When the owner carries the dust bin of a robot vacuum to the kitchen, dust must not fall out of its air inlet. Design the part that shuts the inlet whenever the fan is off.

The inlet is a hole 54 mm wide and 13 mm high in the bin's front wall. Taking its centre on the inner face as datum, that face is flat and free for 15 mm above and below, and for 35 mm to each side. The wall leans 3°, its foot further into the bin. Air enters at 3.5 l/s, and the fan can draw 2,000 Pa, little of which should be spent here. Sand and hair come with the air. Each robot has one inlet; we build 60,000 robots a year.

The simplest valve is a sheet of rubber that hangs over the hole inside the bin. It needs no hinge or spring in which hair could catch. Because the wall leans, the flap's own weight lays it against the wall.

It is 60 x 21 mm. That covers the hole by 3 mm at each side and 2 mm at the bottom. The top 4 mm are bonded to the wall, starting 2 mm above the hole, and 17 mm hang free.

At 0.5 mm thick it opens easily. With rubber of about 3 MPa, bending the free part by 60° takes some 0.12 N mm and lifting its weight another 0.05. Over the hole's area that is a few tens of pascals out of 2,000.

A plain rectangle with rounded corners is cut from sheet on a steel-rule die.

The model, in CadQuery:

```python
"""Inlet flap. Hangs inside the inlet: the air stream lifts it, and it keeps the dust in when the bin is carried.

The origin is the middle of the face that lies on the wall, 2 mm above the hole's centre; y points up the wall, z into the bin."""

import cadquery as cq

FLAP = (60, 21, 0.5)

flap = (
    cq.Workplane("XY")
    .box(*FLAP, centered=(True, True, False))
    .edges("|Z")
    .fillet(2)
)

result = flap
```
